- Carries the rear of a hot pressure vessel and of two water tanks inside a cabinet.
- Datum: bench level, under the middle of the front panel. x right, y rear, z up.
- Vessel: axis at x = -80, z = 300, 364 mm across, lagged to 391. The lagging has an opening underneath, 118 mm wide. The vessel is fixed at the front, reaches 144 °C and grows about 1 mm rearward here.
- Tanks at this plane, corners R8: x from -328 to -202. Upper one z 392 to 518, cut at 45° from (-202, 484) toward (-306, 380). Lower one z 100 to 208, cut from (-202, 116) toward (-306, 220).
- Floor top z = 63, M5 screws from below at x = -290 and 100, y = 554. Partition face x = 138, M5 screws at y = 529, z = 110 and 535.
- A rail on the left wall reaches x = -330 at z = 467.
- Load: 250 N from the vessel, 20 N from each tank. Hoses and cables need tying places.
- 300 a year.

One upright sheet across the cabinet can hold all three bodies, if each passes through its own opening. I use 2 mm galvanised steel, laser cut and bent. The openings cost only cutting time, and the zinc saves painting a hidden part.

The vessel rests on a saddle 100 mm wide, which goes through the opening in the lagging and touches the steel. Elsewhere the hole clears the lagging by 1.5 mm. The saddle is not fastened, so the vessel can slide its 1 mm as it heats. The narrow contact also limits the heat that leaks into the sheet.

Each tank window follows the tank's outline with 0.5 mm to spare, so the tank is held sideways as well as carried. A foot flange takes the floor screws and a side flange the partition's, both 22 mm wide and with holes for press-in M5 nuts. A notch in the left edge clears the rail and runs into the upper tank's window. Pairs of 6 x 3 mm slots take cable ties.

The model, in CadQuery:

```python
"""Cradle."""

import cadquery as cq

X, Y, Z = (1, 0, 0), (0, 1, 0), (0, 0, 1)

FLOOR = 60
TOP = 560
SEAM_Z = 485
SHEET = 2
BASE_T = 3
LIP = 22
MID = (FLOOR + TOP) / 2
DECK = FLOOR + BASE_T
SEAM_LAP = 12
AXIS_X = -80
AXIS_Z = 300
BORE_R = 179
WALL = 3
SHELL_R = BORE_R + WALL
MAT_T = 1.5
LAGGING = 12
LAGGING_R = SHELL_R + MAT_T + LAGGING
WALL_X = 140
WALL_TOP = 550
CRADLE_Y = 540
TANK_YS = (6, 550)
TANK_R = 8
TANK_GAP = 0.5
TANK_SECTION = [(-328, 240), (-202, 240), (-202, 184), (-306, 80), (-328, 80)]  # x, and the distance over or under the vessel's axis
TANKS = {"clean": (1, 518, (426, 392)), "used": (-1, 208, (74, 100))}  # side, roof, and the sloping floor at each end
CRADLE_TIES = {  # x, z, and the way of the bundle
    "hose top": (-150, 536, X), "hose mid": (40, 536, X), "hose side": (118, 465, Z),
    "hose low": (AXIS_X, 98, X), "hose floor": (AXIS_X, 80, X),
    "level side": (88, 445, Z), "level top": (-120, 510, X), "level left": (-295, 300, Z)}
CLINCH_HOLE = 6.4
CRADLE_SCREWS = [(x, CRADLE_Y + 14) for x in (-290, 100)]
WALL_EDGE_SCREWS = [(CRADLE_Y - 11, z) for z in (110, 535)]


def block(x, y, z):
    """A box between two values on each axis."""
    size = [max(v) - min(v) for v in (x, y, z)]
    return cq.Workplane(origin=(min(x), min(y), min(z))).box(*size, centered=False)


def bend(sheet, inside, outside):
    """Rounds the two edges of a bend, each given by its middle."""
    nearest = cq.selectors.NearestToPointSelector
    return sheet.edges(nearest(inside)).fillet(SHEET).edges(nearest(outside)).fillet(2 * SHEET)


def tank_section(side):
    return [(x, AXIS_Z + side * z) for x, z in TANK_SECTION[::-side]]


left, right, rear = -336, WALL_X - SHEET, CRADLE_Y + SHEET

back = (
    cq.Workplane("XY", origin=(0, 0, DECK + 6))
    .polyline([(right, rear - LIP), (right, rear), (left, rear),
               (left, CRADLE_Y), (right - SHEET, CRADLE_Y), (right - SHEET, rear - LIP)])
    .close()
    .extrude(WALL_TOP - DECK - 6)
)
middle = (DECK + 6 + WALL_TOP) / 2
back = bend(back, (right - SHEET, CRADLE_Y, middle), (right, rear, middle))

width = right - left - 6
foot = (
    cq.Workplane("YZ", origin=(left, 0, 0))
    .polyline([(CRADLE_Y, MID), (CRADLE_Y, DECK), (CRADLE_Y + LIP, DECK),
               (CRADLE_Y + LIP, DECK + SHEET), (rear, DECK + SHEET), (rear, MID)])
    .close()
    .extrude(width)
)
middle = left + width / 2
foot = bend(foot, (middle, rear, DECK + SHEET), (middle, CRADLE_Y, DECK))

part = back.union(foot)

# the vessel's opening, with a land under the shell
vessel = cq.Workplane("XZ", origin=(AXIS_X, rear, AXIS_Z))
opening = (
    vessel.circle(LAGGING_R + 1.5).extrude(SHEET)
    .cut(vessel.center(0, -LAGGING_R).rect(100, 2 * LAGGING_R).extrude(SHEET))
    .union(vessel.circle(SHELL_R).extrude(SHEET))
)
part = part.cut(opening)

# the tanks' windows
for side, roof, (first, last) in TANKS.values():
    floor = first + (last - first) * (rear - TANK_YS[0]) / (TANK_YS[1] - TANK_YS[0])
    window = (
        cq.Workplane("XZ", origin=(0, rear, 0))
        .polyline(tank_section(side))
        .close()
        .offset2D(TANK_GAP, "intersection")
        .extrude(SHEET)
        .intersect(block((-345, 345), (CRADLE_Y - 1, rear + 1), (floor - TANK_GAP, roof + TANK_GAP)))
        .edges("|Y")
        .fillet(TANK_R + TANK_GAP)
    )
    part = part.cut(window)

part = part.cut(block((left, left + 10), (CRADLE_Y, rear), (SEAM_Z - 24, SEAM_Z - SEAM_LAP)))  # clears the seam rail

part = part.cut(
    cq.Workplane("XY", origin=(0, 0, FLOOR)).pushPoints(CRADLE_SCREWS).circle(CLINCH_HOLE / 2).extrude(8)
)
part = part.cut(
    cq.Workplane("YZ", origin=(WALL_X, 0, 0)).pushPoints(WALL_EDGE_SCREWS).circle(CLINCH_HOLE / 2).extrude(-8)
)

for x, z, way in CRADLE_TIES.values():
    slots = cq.Workplane(cq.Plane((x, rear, z), way, Y)).rarray(1, 8, 1, 2).rect(6, 3).extrude(-SHEET)
    part = part.cut(slots)

result = part
```
